The swivel motor of an industrial robot drives a large gear wheel through this part. Distances run down the motor's shaft from its flange.

- Shaft: Ø32 from its collar at 14 mm to its end at 57.7 mm, with a key 10 mm wide that stands 3 mm proud, and an M8 thread in its end for a screw and a Ø38 washer.
- Wheel: 130 teeth, module 2, 20°, 22 mm wide, from 34 to 56 mm. Its teeth are cut 0.1 mm thin. The centres are 157 mm apart.
- The motor peaks at 71.5 N m and 4,000 rpm, and reverses all day in grease.
- Motor and part go in together through a Ø114 hole.
- Teeth can't be ground after hardening, and the quench may move the mesh by 0.1 mm.
- Yearly need: 1,500.

Centre distance and wheel leave one tooth count: 157 − 130 = 27. What remains is whether so small a gear survives a 32 mm bore. The root circle is Ø49, and the keyway's corners reach a radius of 19.9 mm, so 4.6 mm of metal is left under the teeth.

The tooth force is 71.5 / 0.027 = 2.6 kN, or about 170 MPa at the root over the wheel's 22 mm. That suits case-hardened 16MnCr5, which also resists wear under constant reversal.

The teeth are 24 mm wide and run 2 mm past the wheel, which is 0.3 mm past the shaft's end. A plain Ø47 hub fills the rest up to the shaft's collar. The washer thus bears on the gear and not on the shaft, and the end screw clamps the whole 44 mm length.

The blank is turned, broached and hobbed, then hardened. The quench moves the bore too, so that is ground to 32 H7 last. Each tooth is cut 0.1 mm thin, as the wheel's are. That gives the pair 0.2 mm of play, and it still runs free when the quench takes 0.1 mm.

The model, in CadQuery:

```python
"""Pinion of the swivel motor (J1).

z = 0 is at the shaft's collar, 14 mm from the motor's flange; +z runs toward the shaft's end.
"""

import math
import cadquery as cq

BIG_SHAFT, BIG_KEY_W, BIG_KEY_H = 32, 10, 3
MOTOR_COLLAR = 14
MOTOR_SHAFT = 58
MODULE, BACKLASH, PRESSURE = 2, 0.1, 20
J1_TEETH, J1_FACE_W = 27, 22


def polar(r, degrees):
    return (r * math.cos(math.radians(degrees)), r * math.sin(math.radians(degrees)))


def stepped(bore, *steps, lead=0.5):
    """The profile of a hub: steps (diameter, from, to) from one end to the other, with a lead-in at both ends."""
    rim = [(d / 2, z) for d, *ends in steps for z in ends]
    (r0, z0), (r1, z1), r = rim[0], rim[-1], bore / 2
    inside = [(r + lead, z1), (r, z1 - lead), (r, z0 + lead), (r + lead, z0)]
    return [(r0 - lead, z0), (r0, z0 + lead), *rim[1:-1], (r1, z1 - lead), (r1 - lead, z1), *inside]


def flank(module, teeth, top=1, backlash=BACKLASH):
    """(radius, angle from the tooth's middle) up an involute flank, from the root to that many modules over the pitch circle."""
    pitch = module * teeth / 2
    base, root = pitch * math.cos(math.radians(PRESSURE)), pitch - 1.25 * module
    roll = lambda r: math.tan(a := math.acos(min(base / r, 1))) - a
    half = (math.pi * module / 2 - backlash) / (2 * pitch) + roll(pitch)
    return [(r, math.degrees(half - roll(r))) for r in (root + k * (1.25 + top) * module / 6 for k in range(7))]


def toothed(sketch, teeth):
    """A spur gear's outline, one tooth on +x."""
    step, form = 360 / teeth, flank(MODULE, teeth)
    root, angle = form[0]
    sketch = sketch.moveTo(*polar(root, -angle))
    for k in range(teeth):
        up, down = ([polar(r, k * step + sign * a) for r, a in form] for sign in (-1, 1))
        sketch = (
            sketch.spline(up[1:], includeCurrent=True)
            .lineTo(*down[-1])
            .spline(down[-2::-1], includeCurrent=True)
            .lineTo(*polar(root, (k + 1) * step - angle))
        )
    return sketch.close()


PINION_L = MOTOR_SHAFT - MOTOR_COLLAR
low = PINION_L - J1_FACE_W - 2
keyway_reach = BIG_SHAFT / 2 + BIG_KEY_H + 0.3

blank = (
    cq.Workplane("XZ")
    .polyline(stepped(BIG_SHAFT, (47, 0, low), (MODULE * (J1_TEETH + 2), low, PINION_L), lead=0.3))
    .close()
    .revolve(360, (0, 0), (0, 1))
)
gaps = toothed(
    cq.Workplane("XY", origin=(0, 0, low)).circle(MODULE * (J1_TEETH + 4) / 2), J1_TEETH
).extrude(PINION_L - low)
keyway = cq.Workplane("XY").box(keyway_reach, BIG_KEY_W, PINION_L, centered=(False, True, False))

result = blank.cut(gaps).cut(keyway)
```
